When a fan module is lowered into a live server, this housing must find a board header unseen and connect ground first, 12 V second and two signals last. The header has four 0.64 mm pins of equal height at 2.54 mm pitch and, 3.8 mm behind their row, two taller 2 mm guide pins 5.6 mm apart; the bought sockets are 1.6 mm square and 7 mm long, with a lance standing 0.4 mm out between 2.5 and 4.5 mm from the mouth end, and their leads leave upward. The housing hangs between two fingers 12.2 mm apart and 1.2 mm thick, whose tops are 2.9 mm above its mouth, under ledges that leave gaps 1.4 mm high on the 12 V side and 2.2 mm on the other, in a space 9.2 mm deep, and needs 0.5 mm of float each way; make 200,000 a year.

Since the header pins are equal, the housing makes the sequence. Its cavity floors are 1.0 mm above the mouth for ground, 1.7 mm for 12 V and 2.4 mm for the signals, so each stage follows 0.7 mm after the last.

The foot is 11.2 mm wide and 8.2 mm deep, which leaves the float asked for. Two funnels in it open to 4.2 mm and close to 2.3 mm: even a blunt 2 mm pin enters 1.1 mm off centre.

Ears 1.7 mm long rest on the fingers and still overlap them by 0.7 mm when the housing has floated fully aside. They are 1.2 and 2.0 mm thick to match the unequal gaps, so it can't be fitted reversed.

It is moulded in PA6 V0, parted under the ears. Core pins form the cavities from above, and one slide makes the four windows where the lances lock.

CAD program (FreeCAD, mm):

```python
"""Plug. Blind-mate housing, mouth down. The funnels in its foot gather the header's guide pins from 1.8 off, before any contact meets."""

import math

import FreeCAD as App
import Part
from FreeCAD import Vector

DRAFT = 0.6
PLUG_T = 3.6
PLUG_W = 11.2
PLUG_H = 10
PLUG_PITCH = 2.54
FOOT_L, FOOT_H, GUIDE_X, GUIDE_PITCH, GUIDE_D, FUNNEL_D = 8.2, 5, -3.8, 5.6, 2.3, 4.2  # for the header's two pointed guide pins of 2
EAR_Z, EAR_H, EAR_L, EAR_W = 3, (1.2, 2), 1.7, 6  # unequal ears: the plug fits its holder one way only
CONTACT_W = 1.6
LANCE_Z = 2.5
LANCE_L = 2
CONTACT_Z = (1.7, 1, 2.4, 2.4)  # +12 V, ground, tachometer, speed command: ground makes first and the signals last
PLAY = 0.1
WAYS = [((k - 1.5) * PLUG_PITCH, z) for k, z in enumerate(CONTACT_Z)]
X_AXIS = Vector(1, 0, 0)
Z_AXIS = Vector(0, 0, 1)


def tapered(size_x, size_z, length, taper):
    """A block along +y, full size at y = 0 and narrowing on all four sides."""
    x, z = size_x / 2, size_z / 2
    inset = length * math.tan(math.radians(taper))
    return Part.makeWedge(-x, 0, -z, inset - z, inset - x, x, length, z, z - inset, x - inset)


def contact_ways():
    """The plug's four cavities, each open to the top from its own floor."""
    ways = []
    width = CONTACT_W + PLAY / 2
    for y, z in WAYS:
        depth = PLUG_H - z
        top = width + 2 * depth * math.tan(math.radians(0.5))
        sections = [
            Part.makePlane(w, w, Vector(-w / 2, y - w / 2, level)).OuterWire
            for w, level in ((width, z), (top, PLUG_H))
        ]
        ways.append(Part.makeLoft(sections, True, True))
    return ways


def lance_windows():
    window = tapered(CONTACT_W - 0.3, LANCE_L + 0.4, PLUG_T - CONTACT_W / 2, 1)
    window = window.rotated(Vector(), Z_AXIS, 90)  # narrowing towards -x
    return [window.translated(Vector(PLUG_T, y, z + LANCE_Z + LANCE_L / 2)) for y, z in WAYS]


blocks = []
for length, z in ((FOOT_L, 0), (FOOT_L, FOOT_H), (PLUG_T, PLUG_H)):
    block = tapered(length, PLUG_W, abs(z - EAR_Z), DRAFT)
    block = block.rotated(Vector(), X_AXIS, 90 if z > EAR_Z else -90)
    blocks.append(block.translated(Vector((PLUG_T - length) / 2, 0, EAR_Z)))
for s, ear in zip((-1, 1), EAR_H):
    block = tapered(EAR_W, 2 * EAR_L, ear, DRAFT).rotated(Vector(), X_AXIS, 90)
    blocks.append(block.translated(Vector((PLUG_T - EAR_W) / 2, s * PLUG_W / 2, EAR_Z)))
plug = blocks[0].multiFuse(blocks[1:]).removeSplitter()

throat = GUIDE_D / 2 + PLAY / 2
funnel = Part.makeCone(FUNNEL_D / 2, throat, 1.6)
guide = funnel.fuse(Part.makeCone(throat, GUIDE_D / 2, FOOT_H - 1.6, Vector(0, 0, 1.6)))
for s in (-1, 1):
    plug = plug.cut(guide.translated(Vector(GUIDE_X, s * GUIDE_PITCH / 2, 0)))
for y, z in WAYS:
    plug = plug.cut(Part.makeCone(1, 0.5, z, Vector(0, y, 0)))
for cavity in contact_ways() + lance_windows():
    plug = plug.cut(cavity)

result = plug
Part.show(result)
```
